Two of these in every relay, 400,000 a year, carry 15 A from a wire to the circuit board. An M4 screw with a clamp plate presses a lug up to 9 mm wide on the top face, at 1.2 Nm.

Take the screw's axis and that top face as datum. Two plastic posts, 5.4 mm apart, support the piece from 1.2 mm below the face. Housing walls 9.7 mm apart lie on its margins from above, and ribs 10.8 mm apart are there to grip its edges against the torque. The board is 1.6 mm thick, with its upper side 5.3 mm below the face. Its plated slot, 6 × 1.6 mm, is centred 5.5 mm behind the axis, with its length across the relay. The joint is soldered.

Brass C260 conducts well enough, can be drawn and tapped, and is tinned for the solder and the lug. A progressive die makes the whole piece from 1.2 mm strip.

Bare strip would hold fewer than two M4 threads. A collar drawn 1.3 mm downwards between the posts gives 2.5 mm, or 3.6 pitches. At 1.2 Nm the screw pulls about 1.2 / (0.2 × 0.004) = 1,500 N. Over three quarters of the thread's cylinder that is some 65 MPa of shear, well within brass.

The pad is 10.9 mm wide, so the ribs bite slightly on its edges and the walls overlap it by 0.6 mm a side. Behind it a leg 7 mm wide bends down to the board. There it narrows to a 5 mm pin, whose shoulders stand on the board and set the height. The pin carries 15 / (5 × 1.2) = 2.5 A/mm² and ends 1 mm below the board for the solder.

The part in build123d (millimetres):

```python
"""Load terminal."""

from build123d import *

STEEL_T = 1
STEEL_R = 0.8
EDGE_R = 0.4
LOAD_X = 4.2
LOAD_Y = 34
LOAD_Z = 14.5
BOARD_T = 1.6
BOARD_Z = 7.6
BOARD_TOP = BOARD_Z + BOARD_T
LOAD = dict(x=LOAD_X, y=LOAD_Y, z=LOAD_Z, thread=4, pitch=0.7, t=1.2, r=1, collar=1.3, w=10.9, toe=3.9, heel=5.5,
            leg=7, pin=5, posts=(30.6, 37.8), head=(7, 2.6), length=8, plate=8.6, boxed=False)
PIN_PROUD = 1
HANGING = (Align.CENTER, Align.CENTER, Align.MAX)


def strip(path, width, t=STEEL_T, r=STEEL_R):
    """Sheet bent along a middle line of (y, z) corners."""
    with BuildPart() as part:
        with BuildSketch(Plane.YZ):
            with BuildLine():
                FilletPolyline(*path, radius=r + t / 2)
            trace(line_width=t)
        extrude(amount=width / 2, both=True)
    return part.part


def terminal_path(terminal):
    t, heel = terminal["t"], terminal["heel"]
    return [(terminal["toe"], -t / 2), (-heel, -t / 2), (-heel, BOARD_Z - PIN_PROUD - terminal["z"])]


terminal = LOAD

t = terminal["t"]
with BuildPart() as part:
    add(strip(terminal_path(terminal), terminal["leg"], t, terminal["r"]))
    split(bisect_by=Plane.XY.offset(BOARD_TOP - terminal["z"]))
    add(strip(terminal_path(terminal), terminal["pin"], t, terminal["r"]))
    with BuildSketch():
        RectangleRounded(terminal["w"], 2 * terminal["toe"], EDGE_R)
    extrude(amount=-t)
    Cylinder((terminal["thread"] + t) / 2, t + terminal["collar"], align=HANGING)
    Hole(terminal["thread"] / 2)

result = part.part
```
